Two warning lamps on top of a floor scrubber's console have to be seen by the operator standing behind it, and this small plate holds them. The console offers one round 36 mm opening, with M5 threads around it at the corners of a 44 x 58 rectangle and a 2 mm foam gasket between. Each lamp has an M8 x 0.75 body, an 11 mm head and a 13 mm nut behind the plate; water is splashed over it, and the yearly need is 600.

Both lamp nuts must go into one 36 mm opening, and that sets the layout. With the lamps 18 apart, the nuts, 15 across their corners, reach 16.5 from the centre, inside the opening's 18, and 3 mm stays between them.

The plate is 2 mm S235, laser cut and powder coated: stiff enough to press the gasket evenly between four screws, and thin enough for the short lamp threads. At 58 x 72 it leaves 7 mm of edge beyond the screw centres and covers the opening with a wide band for the gasket. The lamp holes are 8.3 and the screw holes 5.5, which allows for the coating and for small errors in the plastic console. Corners are rounded to 4.

CAD program (CadQuery, mm):

```python
"""Lamp plate."""

import cadquery as cq

PANEL_T = 2
LAMP_PLATE = (58, 72)
LAMP_D = 8

LAMPS = [(0, -9), (0, 9)]

result = (
    cq.Workplane("XY")
    .box(*LAMP_PLATE, PANEL_T, centered=(True, True, False))
    .edges("|Z")
    .fillet(4)
    .cut(
        cq.Workplane("XY")
        .rarray(LAMP_PLATE[0] - 14, LAMP_PLATE[1] - 14, 2, 2)
        .circle(5.5 / 2)
        .extrude(PANEL_T)
    )
    .cut(
        cq.Workplane("XY")
        .pushPoints(LAMPS)
        .circle((LAMP_D + 0.3) / 2)
        .extrude(PANEL_T)
    )
)
```
